The position sensor at the back of a servo motor needs a watertight cover that also carries the feedback connector. Take the seat on the rear shield as zero, distances rearwards.

The shield offers a spigot 87.9 mm across and 3 mm high, a 1.5 mm O-ring cord around it, and four M4 threads 6.1 mm deep on a 114 mm circle, at top, bottom and sides. Sensor, plug and wire loop reach back to 42.5 mm, within radius 23 up to the board. The connector has a 28 mm square flange with M3 holes 22.6 mm apart and a 20 mm wire opening. It stands level, 64 mm above the axis, 31 mm to the side, centred at 15.5 mm. A power connector's pad, 29 mm wide, hangs over the top screw with its underside 62.5 mm above the axis across the middle 14 mm; on either side of that a leg comes down to 56.5 mm. The whole may reach 60 mm back. 105 °C, IP65; 20,000 a year.

A cup with a tower on its flank is one die-casting in A380; two pieces would need another sealed joint. The die parts at the mouth, and a single slide forms the 20 mm wire bore down the tower.

The cup is 48 mm deep outside with a 2.8 mm end wall. That leaves 45.2 mm inside, 2.7 mm more than the wire loop needs.

At the mouth an 88 mm bore centres on the spigot. A recess 1.15 mm deep squeezes the 1.5 mm cord by 23 %. The screw ears are 5 mm thick and reach 61.5 mm from the axis, so the top one slides under the power connector's pad with 1 mm to spare. It is 9 mm wide, which leaves 2.5 mm to the pad's leg on each side.

Under its 6.5 mm top plate the tower's corners are cored out by the die halves, which avoids thick metal. Three groups of five fins stand on the diagonals; the tower takes the fourth.

The part in FreeCAD (millimetres):

```python
"""Encoder cover."""

import FreeCAD as App
import Part
from FreeCAD import Vector
from math import cos, hypot, radians, sin, tan

STOCK = 0.5  # left on cast faces that are machined
DRAFT = 1
CORE_DRAFT = 2
SHUT_OFF_DRAFT = 4  # where a die's halves shut on each other
CLEARANCE_HOLE = {2: 2.4, 3: 3.4, 4: 4.5, 5: 5.5}
FRAME = 130
FRONT_L = 16.5
HOUSING_L = 50
SEAT_AT = 30.5  # the cover's seat on the rear shield
COVER_L = 48
REAR_Z = FRONT_L + HOUSING_L
COVER_Z = REAR_Z + SEAT_AT
BOSS_D = 88
SEAT_R = 51
PAD_W = 29
COVER_RADII = 46.8, 45.6
COVER_WALL = 2.8
COVER_BORE_L = 4
COVER_GLAND_D, COVER_GLAND = 92, 1.15  # squeezes the cord by 23 %
COVER_FLANGE_T = 3.5
EAR_CIRCLE = 114
EAR_R = 4.5
EAR_T = 5
FINS, FIN_PITCH, FIN_R, FIN_T = 5, 6, 49.5, 1.6
TOWER_H, TOWER_BORE, TOWER_PLATE_T, TOWER_WEB, TOWER_RELIEF_L = 64, 20, 6.5, 17, 37
SIGNAL_X, SIGNAL_Z = 31, 112.5
BASE_HOLES = 22.6

ORIGIN = Vector(0, 0, 0)
Z_AXIS = Vector(0, 0, 1)


def polar(r, angle):
    return r * cos(radians(angle)), r * sin(radians(angle))


def circle_of(d, count, start=0):
    """The centres of holes that are evenly spaced on a circle."""
    return [polar(d / 2, start + k * 360 / count) for k in range(count)]


def lean(depth, angle=DRAFT):
    return depth * tan(radians(angle))


EAR_HOLES = circle_of(EAR_CIRCLE, 4)
BASE_CORNERS = [(sx * BASE_HOLES / 2, sy * BASE_HOLES / 2) for sx, sy in ((1, 1), (-1, 1), (-1, -1), (1, -1))]
SIGNAL_AT = SIGNAL_Z - COVER_Z


def drafted(x, y, z, depth, lean_x, lean_y):
    """A block on the ranges x and y at height z, whose sides lean inwards on the way up."""
    block = Part.makeWedge(x[0], 0, -y[1], -y[1] + lean_y, x[0] + lean_x,
                           x[1], depth, -y[0], -y[0] - lean_y, x[1] - lean_x)
    return block.rotated(ORIGIN, Vector(1, 0, 0), 90).translated(Vector(0, 0, z))


def rounded_cone(r1, r2, top, radius):
    """A cone from the stock at the mouth up to a rounded top edge."""
    cone = Part.makeCone(r1, r2, top + STOCK, Vector(0, 0, -STOCK))
    return cone.makeFillet(radius, [edge for edge in cone.Edges if edge.CenterOfMass.z > top - 1])


def bored(profile):
    """All that a bore with this profile takes away."""
    points = [(0, profile[0][1]), *profile, (0, profile[-1][1]), (0, profile[0][1])]
    section = Part.Face(Part.makePolygon([Vector(r, 0, z) for r, z in points]))
    return section.revolve(ORIGIN, Z_AXIS, 360)


def between(edges, inner, outer):
    """The edges whose middles lie between two radii."""
    return [edge for edge in edges if inner < hypot(edge.CenterOfMass.x, edge.CenterOfMass.y) < outer]


COVER_BORE = [(COVER_GLAND_D / 2, 0), (COVER_GLAND_D / 2, COVER_GLAND), (BOSS_D / 2 + 0.3, COVER_GLAND), (BOSS_D / 2, COVER_GLAND + 0.3),
              (BOSS_D / 2, COVER_BORE_L), (BOSS_D / 2 - 1.5, COVER_BORE_L + 1.5)]
TOWER_BORE_L = 53
TOWER_THREAD_L = TOWER_PLATE_T + 0.6  # right through the plate, whose underside is drafted


def cover_room():
    """The inside of the cup, which the die's core forms."""
    floor = COVER_L - COVER_WALL
    return rounded_cone(BOSS_D / 2 - 0.4, COVER_RADII[1] - COVER_WALL - 0.5, floor, 1.5)


def tower_bore():
    """The wires' way down the tower, which a slide forms."""
    return Part.makeCone(TOWER_BORE / 2, TOWER_BORE / 2 - lean(TOWER_BORE_L, 1.3), TOWER_BORE_L,
                         Vector(SIGNAL_X, TOWER_H + 1, SIGNAL_AT), Vector(0, -1, 0))


def tower_corners():
    """The tower's four corners under its top plate, which the die's halves core out."""
    depth = SIGNAL_AT + STOCK - TOWER_WEB / 2
    inset = lean(depth, SHUT_OFF_DRAFT)
    top = TOWER_H - TOWER_PLATE_T
    web, side = TOWER_WEB / 2, (PAD_W + 4) / 2
    cup = Part.makeCone(COVER_RADII[0] + 1, COVER_RADII[0] + 1 + inset, depth, Vector(0, 0, -STOCK))
    corners = []
    for x in ((SIGNAL_X - side, SIGNAL_X - web), (SIGNAL_X + web, SIGNAL_X + side)):
        corner = drafted(x, (top - TOWER_RELIEF_L, top), -STOCK, depth, inset, inset).cut(cup)
        corners += [corner, corner.mirror(Vector(0, 0, SIGNAL_AT), Z_AXIS)]
    return corners


def ear():
    """An ear that points along +Y, with its inner end in the cup's wall."""
    height = EAR_T + STOCK
    inset = lean(height, CORE_DRAFT)
    middle = EAR_CIRCLE / 2
    arm = drafted((-EAR_R, EAR_R), (middle - 12, middle), -STOCK, height, inset, 0)
    end = Part.makeCone(EAR_R, EAR_R - inset, height, Vector(0, middle, -STOCK), Z_AXIS, 180)
    return arm.fuse(end).removeSplitter()


def fin():
    """A fin that points along +X, with its inner end in the cup's wall."""
    fin_lean = lean(COVER_L, 0.6)
    radius = 0.9
    tip = FIN_R + fin_lean
    half = FIN_T / 2 + fin_lean
    blade = drafted((tip - 8, tip - radius), (-half, half), 0, COVER_L, 0, fin_lean)
    nose = drafted((tip - 8, tip), (radius - half, half - radius), 0, COVER_L, fin_lean, 0)
    corner = Part.makeCone(radius, radius - fin_lean, COVER_L, Vector(tip - radius, half - radius, 0), Z_AXIS, 90)
    return blade.multiFuse([nose, corner, corner.mirror(ORIGIN, Vector(0, 1, 0))]).removeSplitter()


def cover_casting():
    """The cover as it leaves the die, which parts at its mouth."""
    # tower for the feedback connector
    width = PAD_W + 1
    tower_lean = lean(2 * SIGNAL_AT)
    tower = drafted((SIGNAL_X - width / 2, SIGNAL_X + width / 2), (0, TOWER_H + 1), -STOCK, 2 * SIGNAL_AT, tower_lean, tower_lean)

    cup = rounded_cone(*COVER_RADII, COVER_L, 1.5)
    flange_t = COVER_FLANGE_T + STOCK
    flange = Part.makeCone(SEAT_R, SEAT_R - lean(flange_t, CORE_DRAFT), flange_t, Vector(0, 0, -STOCK))
    casting = cup.multiFuse([tower, flange]).removeSplitter()
    casting = casting.cut(tower_corners())
    casting = casting.multiFuse([ear().rotated(ORIGIN, Z_AXIS, angle) for angle in (0, 90, 180, 270)]).removeSplitter()

    # fins on three diagonals; the tower takes the fourth
    fins = []
    for diagonal in (135, 225, 315):
        for k in range(FINS):
            fins.append(fin().rotated(ORIGIN, Z_AXIS, diagonal + FIN_PITCH * (k - (FINS - 1) / 2)))
    casting = casting.multiFuse(fins).removeSplitter()
    # upright edges away from the tower's quarter
    upright = [edge for edge in casting.Edges
               if edge.BoundBox.ZLength > COVER_L / 2 and min(edge.CenterOfMass.x, edge.CenterOfMass.y) < -1]
    casting = casting.makeFillet(0.6, between(upright, 0, COVER_RADII[0]))
    return casting.cut(cover_room()).cut(tower_bore())


cover = cover_casting()
cover = cover.cut(Part.makeCylinder(FRAME, FRAME, Vector(0, 0, -FRAME)))
cover = cover.cut(bored(COVER_BORE))
cover = cover.cut(Part.makeBox(2 * PAD_W, 2, 2 * PAD_W, Vector(SIGNAL_X - PAD_W, TOWER_H, SIGNAL_AT - PAD_W)))
for x, y in EAR_HOLES:
    cover = cover.cut(Part.makeCylinder(CLEARANCE_HOLE[4] / 2, EAR_T + 2, Vector(x, y, -1)))
for x, z in BASE_CORNERS:
    cover = cover.cut(Part.makeCylinder(3 / 2, TOWER_THREAD_L + 1, Vector(SIGNAL_X + x, TOWER_H + 1, SIGNAL_AT + z), Vector(0, -1, 0)))

result = cover.removeSplitter()
Part.show(result)
```
